This is the ceiling of a medicine cabinet in a hospital robot. It closes the top of a sheet-metal liner whose side walls are 302 mm apart inside. The liner is 259 mm deep, from the rear face of a flat frame round the mouth to the back wall.

Goods need the full height up to a level 15 mm below the liner's top edge, and the mouth frame's opening ends at that same level. Frame tubes cross 17 mm above it. Liner and mouth frame are 1 mm stainless steel and become one welded unit with your part, which is then polished and wiped daily with disinfectant. Staff may knock boxes against the ceiling. Nothing hangs from it. One in each of 100 robots a year.

The ceiling joins walls of 1 mm stainless steel, so it is made of the same 304 sheet. It then welds without trouble and resists the disinfectant equally.

A flat sheet of 302 x 259 mm would drum, and would offer only a 1 mm edge to weld. All four edges are therefore bent up into 15 mm lips. They stiffen the sheet and lie flat against the side walls, back wall and mouth frame for spot welds. Turned upward, they leave the ceiling smooth from below, except at its edges and corners, and take no height from the goods. They end level with the liner's top edge, 2 mm under the tubes.

The blank is laser cut and bent on a press brake with a 1 mm inside radius. A square of about 16 mm is cut from each corner of the blank, so that neighbouring lips do not collide when they are folded. In the folded ceiling this leaves a hole of 3 x 3 mm at each corner.

Left open, these holes, and the 2 mm deep groove that the bends leave along the walls and the mouth frame, would hold dirt and disinfectant where a cloth does not reach. After welding and polishing, both are therefore filled with neutral-curing silicone, which gives off no acid that could attack the steel. In the holes it is pressed in about 3 mm deep, so that it grips the walls and the sheet's edges. It is smoothed flush with the ceiling's underside: a cloth then reaches everything, and the goods lose no height. Silicone does not last as long as the steel; where it lifts or cracks, it is cut out and renewed.

CAD program (CadQuery, mm):

```python
"""Cabinet roof. x = -312 is the rear face of the mouth frame, x = -53 the inside of the back wall;
z = 0 is the ceiling's underside, 15 below the liner's top edge."""

import cadquery as cq

CABINET_HALF = 152
CABINET_X0 = -312
CABINET_X1 = -52
LINER_T = 1
TRAY_LIP = 15


def bent_section(plane, start, end, height, thickness):
    """The section of sheet bent up at both ends, between its outer faces; the inside radius is one thickness."""
    t, r = thickness, 2 * thickness  # r: outside radius
    return (
        plane.moveTo(start, height)
        .lineTo(start, r)
        .tangentArcPoint((start + r, 0), relative=False)
        .lineTo(end - r, 0)
        .tangentArcPoint((end, r), relative=False)
        .lineTo(end, height)
        .lineTo(end - t, height)
        .lineTo(end - t, r)
        .tangentArcPoint((end - r, t), relative=False)
        .lineTo(start + r, t)
        .tangentArcPoint((start + t, r), relative=False)
        .lineTo(start + t, height)
        .close()
    )


LINER_Y = CABINET_HALF - LINER_T  # inside of the side walls
x0 = CABINET_X0

t, x1 = LINER_T, CABINET_X1 - LINER_T
# the relief's corner holes and the groove under the bends are filled flush with silicone after polishing
relief = 3 * t
sides = bent_section(
    cq.Workplane("YZ").workplane(offset=x0 + relief), -LINER_Y, LINER_Y, TRAY_LIP, t
).extrude(x1 - x0 - 2 * relief)
ends = bent_section(cq.Workplane("XZ"), x0, x1, TRAY_LIP, t).extrude(LINER_Y - relief, both=True)
tray = sides.union(ends)

result = tray
```
